The rear brush roller of a pool robot is parted, so that its halves can turn at different speeds or against each other, each at up to 42 rpm. This part keeps both halves in line.

Measured along the axis from the robot's middle, it passes through four plastic sleeves of 8.2 mm bore, at -151 to -139, -49 to -38, -8 to 3 and 139 to 151 mm. The ends of two drive gears, at -152.5 and 152.5 mm, close the way on both sides. When the robot is set down on land, the roller may take 40 N in its middle. It runs wet in chlorinated or salt water, with sand about. 20,000 a year.

It is a plain rod of 316 stainless, since it stays wet in salt or chlorine and the plastic sleeves run straight on it. Ground bar of 8 mm already has the surface and size, so it is only sawn, faced and chamfered.

At 8 mm it has 0.2 mm of play in the sleeves. If the rod alone carried 40 N in the middle of a 290 mm span, the moment would be 2.9 N m, the stress 58 MPa and the sag about 0.5 mm, so the halves stay in line.

The length is 304 mm between gear ends 305 mm apart. That traps the rod with 1 mm of end play and needs no clips or grooves. The 1 mm chamfers lead it through the four sleeves without shaving them.

CAD program (CadQuery, mm):

```python
"""Rear shaft."""

import cadquery as cq

REAR_ROD = 304
REAR_ROD_D = 8
ROD_CHAMFER = 1

result = (
    cq.Workplane("XY")
    .circle(REAR_ROD_D / 2)
    .extrude(REAR_ROD / 2, both=True)
    .faces("|Z")
    .edges()
    .chamfer(ROD_CHAMFER)
)
```
